Design the piece that ties each front corner of a buoy's frame together and holds down its hinged solar panel. Take the upright leg's axis as datum, on the frame's top: the leg has an M5 thread there, and two rails, 20 mm wide, run from it along −x and −y with M5 slot nuts that can stand anywhere. The panel's M5 nut rests on the part at x = 46, y = −30, outside the frame. Its thumb screw comes from below, is 16 mm long with only the last 6 mm threaded, has a 3.6 mm waist, and must stay with the frame when undone. A hand may lift the panel's corner with 100 N. Left and right corners are mirror images. It lives in splash and sun; 60 a year.

Three frame screws and one outboard screw lie in one plane, so a flat plate does the job: 3 mm 5052, laser-cut, tumbled and anodised against splash. Being flat, it turns over to fit the other corner, and one drawing covers both.

The frame holes are 5.5 mm, one over the leg and one 40 mm along each rail, so the plate braces the corner as well as joining it. At least ten millimetres of metal surround the hole centres.

The outboard hole is tapped M5. The screw's thread is wound through it once; after that the 3.6 mm waist floats in the hole and the screw cannot drop out.

The panel's pull acts 46 mm from the line of the two nearest frame screws. There the plate is 60 mm wide, less two holes: 100 × 46 / (49 × 3² / 6) = 63 MPa, well below the sheet's yield of about 195.

The model, in FreeCAD:

```python
"""Corner plate. Joins a front leg and two upper rails, and reaches out to the panel's flange"""

import FreeCAD as App
import Part
from FreeCAD import Vector

PROFILE = 20
FRAME_W = 570
RAIL_AT = (FRAME_W - PROFILE) / 2
THICK = 3
CLEAR = {3: 3.4, 4: 4.5, 5: 5.5, 6: 6.6}  # clearance holes
CORNER_SCREW, PANEL_SCREW, PLATE_RIM = 235, (321, 245), 10
SHEET_R = 3
RAIL_REACH = CORNER_SCREW - RAIL_AT
CORNER_HOLES, CAPTIVE_AT = [(0, 0), (RAIL_REACH, 0), (0, RAIL_REACH)], (PANEL_SCREW[0] - RAIL_AT, PANEL_SCREW[1] - RAIL_AT)

back, (out, at) = RAIL_REACH - PLATE_RIM, CAPTIVE_AT
plan = [(PLATE_RIM, PLATE_RIM), (back, PLATE_RIM), (back, -PLATE_RIM), (-PLATE_RIM, back), (out + PLATE_RIM, back), (out + PLATE_RIM, at + PLATE_RIM)]
outline = Part.makePolygon([Vector(x, y, 0) for x, y in plan + plan[:1]])
part = Part.Face(outline).extrude(Vector(0, 0, THICK))
part = part.makeFillet(SHEET_R, [e for e in part.Edges if e.BoundBox.ZLength > THICK / 2])

holes = [Part.makeCylinder(CLEAR[5] / 2, THICK + 2, Vector(x, y, -1)) for x, y in CORNER_HOLES]
holes.append(Part.makeCylinder(5 / 2, THICK + 2, Vector(out, at, -1)))  # M5, which keeps the panel's screw captive

result = part.cut(holes)
Part.show(result)
```
